- One of a pair of side plates that carry a parallelogram boom on its turntable. The pair is 60 mm wide outside.
- Datum: the lower pivot axis; x toward the tail, z up.
- Stands on a foot plate at z −85.9, x −110 to −30.
- Pivot hubs, 31.75 mm diameter: (0, 0) and (0, 54).
- Rubber stop roller on a 10 mm pin: (−158.7, 27). Damper on a 10 mm pin: (44, 50). Service lock pin, 12 mm: (−113.9, −16).
- Room: the beams tilt 12° each way. Their webs' inner faces pass 21.6 mm below the lower pivot and 21.6 mm above the upper one. The lower web is open from x −135 to 0.
- Load on each plate: 2.9 kN fore and aft at each hub, in opposite directions; 162 N m at the foot; 1.4 kN at the lock pin.
- Two a year, indoors.

Five pins and a foot lie in one plane, so a flat plate joins them all, and a laser cuts any outline at much the same price. Mild steel welds to the hubs and the foot.

The foot is 70 mm long. In 6.35 mm plate, 162 N m gives 162,000 / (6.35 × 70² / 6) = 31 MPa, a small part of the 235 MPa yield. That leaves stiffness in hand for the long boom.

The outline is set by the moving beams. Round the pivots the corners are rounded to stay inside the 21.6 mm that the webs leave. An arm reaches forward to the stop roller, and a rounded nose carries the lock pin's hole through the opening in the lower web.

Hub holes are 32 mm, so the hubs slip in for welding. The roller's and damper's holes are reamed in line after welding, when both cheeks stand where they will stay. The lock pin gets 0.5 mm of play, to go in by hand.

CAD program (FreeCAD, mm):

```python
"""Mast cheek, drawn flat from the lower pivot: the brief's z is y here, and the thickness runs along z."""

import math
import FreeCAD as App
import Part
from FreeCAD import Vector

BEAM_T = 3.42
THICK = 6.35
HEAVY = 9.53
PLATE = 12.7
TILT = 8
TILT_END = 12
STRONG = dict(pin=10, eye=26, wide=16, neck=20, body=36, motor=40, tube=34, rod=16)
DAMPER = dict(STRONG, shut=204, stroke=30, case=150, end=160, body=28, motor=0, tube=22, rod=10)
POST_TOP = 837
SLEW_Z = POST_TOP + HEAVY
HOUSING_H = 63
SPINDLE_HEAD = (82, 20)
SPINDLE_NECK = (50, 17)
WHEEL_Z = SLEW_Z + HOUSING_H + SPINDLE_NECK[1] - PLATE
MAST_Z = WHEEL_Z + PLATE + SPINDLE_HEAD[1]
PIVOT_Z = 1042
PIN_GAP = 54
HUB_D = 31.75
BEAM_WEB = 25
BUFFER_D = 30
MAST_BASE = MAST_Z + HEAVY - PIVOT_Z
BUFFER_X = -(PIN_GAP / 2 * math.cos(math.radians(TILT_END)) + BEAM_WEB - BEAM_T - BUFFER_D / 2) / math.sin(math.radians(TILT_END))
BUFFER_PIN = 10
MAST_EYE = (44, 50)
LOCK_X = -115
LOCK_PIN = (12, 88)
LOCK_EYE_R = 14
MAST_OUTLINE = [(-105, MAST_BASE), (-35, MAST_BASE), (-35, -45, 30), (-10, -20, 10), (20, -20, 18), (20, 20, 10), (57, 38, 11), (57, 62, 11), (0, 74.4, 19), (-30, 66, 30),
                (BUFFER_X - 11, 36, 9), (BUFFER_X - 11, 16, 9), (LOCK_X - LOCK_EYE_R, 13, 5), (LOCK_X - LOCK_EYE_R, -26, LOCK_EYE_R), (-105, -50, 10)]


def polar(radius, angle):
    return radius * math.cos(math.radians(angle)), radius * math.sin(math.radians(angle))


def outline(corners):
    """Makes the face of a polygon, with a radius at each corner that names one."""
    points = [Vector(c[0], c[1], 0) for c in corners]
    bends = []  # start, middle and end of the outline's turn at each corner
    for i, corner in enumerate(corners):
        p = points[i]
        if len(corner) < 3:
            bends.append((p, None, p))
            continue
        radius = corner[2]
        to_last = (points[i - 1] - p).normalize()
        to_next = (points[(i + 1) % len(points)] - p).normalize()
        half = to_last.getAngle(to_next) / 2
        setback = radius / math.tan(half)
        middle = p + (to_last + to_next).normalize() * (radius / math.sin(half) - radius)
        bends.append((p + to_last * setback, middle, p + to_next * setback))
    edges = []
    for i, (start, middle, end) in enumerate(bends):
        edges.append(Part.LineSegment(bends[i - 1][2], start).toShape())
        if middle is not None:
            edges.append(Part.Arc(start, middle, end).toShape())
    return Part.Face(Part.Wire(edges))


def drill(part, points, d):
    """Holes right through the part."""
    return part.cut([Part.makeCylinder(d / 2, THICK + 2, Vector(x, y, -1)) for x, y in points])


cheek = outline(MAST_OUTLINE).extrude(Vector(0, 0, THICK))
cheek = drill(cheek, [(0, 0), (0, PIN_GAP)], HUB_D + 0.25)
cheek = drill(cheek, [(BUFFER_X, PIN_GAP / 2)], BUFFER_PIN)
cheek = drill(cheek, [MAST_EYE], DAMPER["pin"])
cheek = drill(cheek, [polar(LOCK_X, TILT)], LOCK_PIN[0] + 0.5)  # the lock pin holds the boom at its standing height

result = cheek
Part.show(result)
```
